A rehabilitation cycle stands on rear feet under its housing and on front feet under a cross bar near the wheelchair. This piece joins the two. It plugs into the frame's central tube, 41 wide and 26 high inside, and is bolted from below by two M10 bolts 31 and 111 mm inside that tube's mouth, which is the datum.

Ahead, it is welded to a flat oval bar, 80 wide and 36 high with round ends, centred 212 from the mouth and 12.5 above the socket's floor. The front feet push up with 1,000 N in the worst case. Shoes and cleaning wipes reach it daily. 150 are needed a year.

A tube that fills the socket needs no brackets, so I use 40 x 25 x 3 mm, which leaves 1 mm each way for sliding in. It is 304 stainless, because it stays in sight, gets kicked and wiped, and is welded to the bar without a coating.

The worst section is at the front bolt, 243 mm from the feet: 1,000 N gives 243 Nm. There the lower wall has an 18.2 mm hole for a threaded bush. Counting that hole as empty, the stress is about 155 MPa, which 304 carries. That is why the wall is 3 mm.

The holes are in the lower wall only, so the top stays closed. 136 mm of tube lies inside the socket, enough to reach past the rear bolt. The front end is coped to an 18 mm radius on the mill, so that it wraps the bar's round edge and the weld has no gap to fill.

The model, in OpenSCAD:

```openscad
// Base beam. x points to the front, from 14 mm ahead of the socket's mouth; z points up, from 12.5 mm above the socket's floor.

$fn = 96;

TUBE_R = 4;
BAR_X = 198;
BEAM_W = 40;
BEAM_H = 25;
BEAM_WALL = 3;
BEAM_FROM = -150;
BEAM_BOLT_X = [-125, -45];
BAR_W = 80;
BAR_H = 36;
BUSH_HOLE = 18.2;

COPE_X = BAR_X - BAR_W / 2 + BAR_H / 2 - 0.2;
BEAM_TO = BAR_X - BAR_W / 2 + 6;

eps = 0.1;

module oblong(width, height, radius) {
    offset(r = radius)
        square([width - 2 * radius, height - 2 * radius], center = true);
}

// The section of a rectangular tube.
module tube(width, height, wall, radius) {
    difference() {
        oblong(width, height, radius);
        oblong(width - 2 * wall, height - 2 * wall, radius - wall);
    }
}

difference() {
    translate([BEAM_FROM, 0, 0])
        rotate([90, 0, 90])
            linear_extrude(BEAM_TO - BEAM_FROM)
                tube(BEAM_W, BEAM_H, BEAM_WALL, TUBE_R);

    // coped to the hook bar
    translate([COPE_X, 0, 0])
        rotate([90, 0, 0])
            cylinder(h = BEAM_W + 2 * eps, r = BAR_H / 2, center = true);

    for (x = BEAM_BOLT_X)
        translate([x, 0, -BEAM_H / 2 - eps])
            cylinder(h = BEAM_WALL + 2 * eps, r = BUSH_HOLE / 2);
}
```
